- Outer part of the index and middle finger of a prosthetic hand, from middle joint to tip. Datum: the joint's axis; y to the back of the hand, z to the tip.
- Joint: a 2.99 mm steel pin across a fork 11 mm wide.
- Two steel links, 6.6 mm apart, curl the segment. They turn on a 3.2 mm sleeve at y -7, z 4.5.
- A return spring round the pin is 5.8 mm long and about 7 mm across. One straight leg of 0.7 mm wire, 8.5 mm long, pushes on this part. It leaves the coil at x 2.6, y 2.9, z 1 and leans 18.1 degrees from z to the palm side.
- The palm side carries a soft silicone pad that must not peel off.
- Reach from joint to tip: 40 to 48 mm, shaped like a slightly bent finger.
- Loads at the pad, 35 mm out: 32 N forcing it open, which puts 256 N on the links, and 44 N sideways.
- 800 a year.

A curved outside with slots, lugs and small holes, 800 times a year, suits a mould. Glass-filled nylon gives the stiffness and bears the links' pull: 256 N over 3.2 × 6.2 mm is 13 MPa in the lug.

The root is 10.6 mm wide, 0.2 mm clear of the fork on each side, with a 3.05 mm bore for the pin. The link lug is 6.2 mm wide, so it turns freely between the links. A 6.1 mm slot takes the spring, and its leg slides into a 0.9 mm hole, which needs no separate anchor.

The tip is 44 mm from the joint along z, and 47 mm in a straight line. The shape bends 10 degrees from the joint and 32 beyond a crease at 24.5 mm, like a slightly bent finger.

Under the pad I leave a fin with four 1.5 mm holes, 2.4 mm thick at its root and drafted to 1.9 mm at its edge. Silicone moulded through them locks the pad on mechanically. A 0.4 mm step forms the nail.

The part in CadQuery (millimetres):

```python
"""End segment long."""

import math
import cadquery as cq

LEAD_IN = 0.3                          # chamfer at both mouths of the pin's bore
ROOT, CREASE = 8.5, 24.5               # pad root, crease
TIP_LENGTH = 19.5
MIDDLE_BEND = 10
TIP_BEND = 32
LINK_LUG = (-7, 4.5)
LINK_GAP = 6.6
FORK_GAP = 11
AXLE_D = 3
SPACER_D = 3.2
SPRING_R = 3.1
SPRING_PITCH = 0.73
SPRING_COILS = 7
SPRING_LEG = 8.5
SPRING_LEAN = 18.1
SPRING_ROOM = 6.1
NAIL_ROOT, NAIL_DEPTH = 8.5, 0.4                   # the step of a nail, from the crease
FIN_W, FIN_HOLE = 2.4, 1.5                         # each pad is moulded through holes in a fin


def side_prism(corners, width=60):
    """An outline in (y, z), equally wide to both sides of x = 0. Corners are (y, z) or (y, z, radius)."""
    spots, runs = [cq.Vector(*c[:2]) for c in corners], []
    for k, corner in enumerate(corners):
        here = spots[k]
        if len(corner) < 3:
            runs.append([here])
            continue
        back, on = (spots[k - 1] - here).normalized(), (spots[(k + 1) % len(spots)] - here).normalized()
        radius, half = corner[2], back.getAngle(on) / 2
        leg, crown = radius / math.tan(half), radius / math.sin(half) - radius
        runs.append([here + back * leg, here + (back + on).normalized() * crown, here + on * leg])
    start = runs[-1][-1]
    outline = cq.Workplane("YZ", origin=(-width / 2, 0, 0)).moveTo(start.x, start.y)
    for run in runs:
        outline = outline.lineTo(run[0].x, run[0].y)
        if len(run) > 1:
            outline = outline.threePointArc((run[1].x, run[1].y), (run[2].x, run[2].y))
    return outline.close().extrude(width)


def cross_rod(spots, d, length=60):
    """Rounds along x through each (y, z)."""
    return cq.Workplane("YZ", origin=(-length / 2, 0, 0)).pushPoints(spots).circle(d / 2).extrude(length)


def ring(z, half, y0, y1, widest):
    """One section of a skin: fullness 2 is an ellipse, 5 nearly square."""
    spots = []
    for k in range(28):
        turn = (k + 3.5) * math.tau / 28
        c, s = math.cos(turn), math.sin(turn)
        full, depth = (2.6, y1 - widest) if s > 0 else (3, widest - y0)
        reach = (abs(c) ** full + abs(s) ** full) ** (-1 / full)
        spots.append(cq.Vector(half * reach * c, widest + depth * reach * s, z))
    return cq.Wire.assembleEdges([cq.Edge.makeSpline(spots, periodic=True, parameters=list(range(29)))])


def skin(rows, wall, dome, count):
    """A smooth solid through rows. With wall: the room inside it. dome = (z, y) closes the upper end in a round tip there."""
    if wall:
        near = [(rows[max(k - 1, 0)], rows[min(k + 1, len(rows) - 1)]) for k in range(len(rows))]
        rows = [(r[0], *(v + side * wall * math.hypot(1, (q - p) / (b[0] - a[0]))
                         for side, v, p, q in zip((-1, 1, -1), r[1:4], a[1:4], b[1:4])), r[4])
                for r, (a, b) in zip(rows, near)]
        rows[0], rows[-1] = (rows[0][0] - 0.3, *rows[0][1:]), (rows[-1][0] + 0.3, *rows[-1][1:])
    z, half, y0, y1, widest = rows[-1]
    for angle in (20, 40, 55, 70, 83):
        size, rise = math.cos(math.radians(angle)), math.sin(math.radians(angle))
        y = widest + (dome[1] - widest) * rise
        rows = rows + [(z + (dome[0] - wall - z) * rise, half * size, y + (y0 - widest) * size, y + (y1 - widest) * size, y)]
    steps = [math.hypot(b[0] - a[0], max(abs(v - u) for u, v in zip(a[1:4], b[1:4]))) for a, b in zip(rows, rows[1:])]
    rates = [[(v - u) / h for u, v in zip(a, b)] for a, b, h in zip(rows, rows[1:], steps)]
    slopes = [rates[0], *([2 * p * q / (p + q) if p * q > 0 else 0 for p, q in zip(a, b)] for a, b in zip(rates, rates[1:])), rates[-1]]
    sections = []
    for i in range(count):
        s, k = i * sum(steps) / (count - 1), 0
        while k < len(steps) - 1 and s > steps[k]:
            s, k = s - steps[k], k + 1
        t, h = s / steps[k], steps[k]
        sections.append(ring(*((1 + 2 * t) * (1 - t) ** 2 * a + t * (1 - t) ** 2 * h * p + t * t * (3 - 2 * t) * b + t * t * (t - 1) * h * q
                               for a, b, p, q in zip(rows[k], rows[k + 1], slopes[k], slopes[k + 1]))))
    return cq.Solid.makeLoft(sections)


def spine(z):
    return -1 - min(z, CREASE) * math.tan(math.radians(MIDDLE_BEND)) - max(z - CREASE, 0) * math.tan(math.radians(TIP_BEND))


def finger_skin(wall=0):
    """An end segment with its pad; the origin is the middle joint."""
    sections = [(-5, 6.2, 8.5, 5.5), (5, 6.5, 7.5, 6.6), (CREASE * 0.7, 6.8, 7, 6.6), (CREASE, 6.3, 6.3, 6.4), (CREASE + 4, 6, 7.1, 6.9),
                (CREASE + 10, 5.9, 6.8, 6.5), (CREASE + 14.5, 5.7, 6.3, 5.8)]      # z, half width, depth to the palm and to the back
    rows = [(z, half, spine(z) - front, spine(z) + back, spine(z) + (back - front) / 2) for z, half, front, back in sections]
    return skin(rows, wall, dome=(CREASE + TIP_LENGTH, spine(CREASE + TIP_LENGTH)), count=30)


def pad_seat(run, deep=0):
    """A place (y, z) by the seat of the pad's upper cushion: run beyond the crease, deep toward the back."""
    return (-0.8 - CREASE * math.tan(math.radians(MIDDLE_BEND)) + deep - run * math.tan(math.radians(TIP_BEND + 2)), CREASE + run)


def fingertip_form():
    crease_y = -7.3 - CREASE * math.tan(math.radians(MIDDLE_BEND))
    nail = side_prism([(*pad_seat(NAIL_ROOT - 1, 3.2), 1.5), pad_seat(NAIL_ROOT + 2, 10), pad_seat(24, 10), pad_seat(24, 2.2)]).cut(
        cq.Workplane(obj=finger_skin(NAIL_DEPTH)))
    return (
        side_prism([(10, 4.8), (-3.2, 4.8), (-4.2, 7), (-7.6, 7), (-7.6, ROOT), (crease_y - 0.2, min(ROOT + 7, CREASE - 2)), (crease_y - 0.2, CREASE - 1.2),
                    (crease_y + 0.9, CREASE, 0.4), (-30, CREASE + 11), (-30, 60), (10, 60)])
        .union(side_prism([(-3.3, 0), (3.3, 0), (5.8, 4), (5.8, 8), (-3.3, 8)], FORK_GAP - 0.4))
        .intersect(cq.Workplane(obj=finger_skin()))
        .cut(nail)
        .union(cross_rod([(0, 0)], 7.2, FORK_GAP - 0.4))
        .union(side_prism([(-2, 3), (-4.3, 1), (-9.9, 2.2, 2.6), (-9.9, 6.3, 2), (-7.2, 7.6), (-2, 7.6)], LINK_GAP - 0.4))
    )


def pad_room():
    """What the pad takes of a fingertip: the palm side and a tongue, round the fin that locks it on."""
    y = pad_seat(0)[0]
    # the fin is a thin wall that is drafted along y
    draft = (
        cq.Workplane("XY")
        .polyline([(FIN_W / 2 + 0.3, 20), (FIN_W / 2 - 0.3, -20), (-FIN_W / 2 + 0.3, -20), (-FIN_W / 2 - 0.3, 20)])
        .close()
        .extrude(60)
    )
    fin = side_prism([(8, ROOT + 2.8), (-6.9, ROOT + 3, 0.5), (y - 3.3, CREASE - 0.6), (*pad_seat(12.6, -3.7), 1.5),
                      pad_seat(14.4, 0.3), (8, CREASE + 15)]).intersect(draft)
    return (
        side_prism([(-35, ROOT), (-3.2, ROOT, 1), (y, CREASE, 8), pad_seat(24), (-35, CREASE + 24)])
        .union(side_prism([(-6, ROOT + 0.4), (-0.6, ROOT + 1.6), (y + 2.8, CREASE + 0.6), pad_seat(13, 3), pad_seat(13.4, -2), (y - 1, CREASE)], 6.4))
        .cut(fin)
    )


fin_holes = [(-5.25, ROOT + 5.4), *(pad_seat(run, -1.3) for run in (4, 7.3, 10.6))]

spring_room = side_prism([(-4.5, -15), (12, -15), (12, 2.5), (3.4, 2.5), (3.25, 6), (-2.4, 6), (-3, 2.4), (-4.2, 1)], SPRING_ROOM)

# the pin's bore, with a lead-in at each end
bore_r, face_x = (AXLE_D + 0.05) / 2, (FORK_GAP - 0.4) / 2
pin_bore = (
    cq.Workplane("XY")
    .polyline([(-face_x - LEAD_IN, 0), (-face_x - LEAD_IN, bore_r + 2 * LEAD_IN), (-face_x + LEAD_IN, bore_r),
               (face_x - LEAD_IN, bore_r), (face_x + LEAD_IN, bore_r + 2 * LEAD_IN), (face_x + LEAD_IN, 0)])
    .close()
    .revolve(360, (0, 0, 0), (1, 0, 0))
)

# the spring's leg
spring_leg = (
    cq.Workplane("XY", origin=(SPRING_COILS * SPRING_PITCH / 2, SPRING_R, 0))
    .circle(0.9 / 2)
    .extrude(SPRING_LEG + 0.5)
    .rotate((0, 0, 0), (1, 0, 0), SPRING_LEAN)
)

result = (
    fingertip_form()
    .cut(pad_room())
    .cut(spring_room)
    .cut(cross_rod(fin_holes, FIN_HOLE))
    .cut(pin_bore)
    .cut(cross_rod([LINK_LUG], SPACER_D + 0.05))
    .cut(spring_leg)
)
```
